Our lift rotors are wooden, and screw heads would sink into the wood. Give me the part that sits between the heads and the blade's hub.

The hub is 76 mm wide with rounded edges, which leave a flat face about 63 mm across at its centre. A 15 mm pilot on the motor comes up through its centre and stands 5 mm proud. Four M5 screws on a 40 mm circle go down into the motor, and the first lies at 45° to the blade. The motor drives with up to 34 N m, and the joint should hold that by friction alone. Thrust reaches 640 N. It spins at up to 4,200 rpm in the rain, so it has to be round and balanced. Four per aircraft, 240 a year.

To hold 34 N m by friction on a 20 mm radius, with a coefficient of 0.3, the hub must stay pressed on the motor with 5.7 kN. Thrust pulls it away with 0.64 kN, so the screws need 6.3 kN, or 1.6 kN each. Under a bare M5 head that is about 48 MPa, which crushes wood. A disc of 54 mm spreads the same force over 2,000 mm², about 3 MPa.

It is 4 mm thick, stiff enough to carry the load from the heads into the ring around them, and leaves the pilot 1 mm proud. The bore is 15.4 mm, so the pilot centres the plate without jamming. Four 5.5 mm holes lie on the 40 mm circle.

Aluminium 6061-T6 is light and doesn't rust. A plain round disc is balanced by its shape. It is laser-cut from sheet, tumbled to take off the edges that would cut the wood, and painted.

The model, in CadQuery:

```python
"""Rotor plate."""

import cadquery as cq

CLEAR = {3: 3.4, 4: 4.5, 5: 5.5, 6: 6.6, 8: 9}
ROTOR_PILOT = 15
ROTOR_BOLTS = 40
ROTOR_PLATE = (54, 4)

size = ROTOR_PLATE
pilot = ROTOR_PILOT
screw = 5

result = (
    cq.Workplane("XY")
    .circle(size[0] / 2)
    .circle((pilot + 0.4) / 2)
    .polarArray(ROTOR_BOLTS / 2, 45, 360, 4)
    .circle(CLEAR[screw] / 2)
    .extrude(size[1] / 2, both=True)
)
```
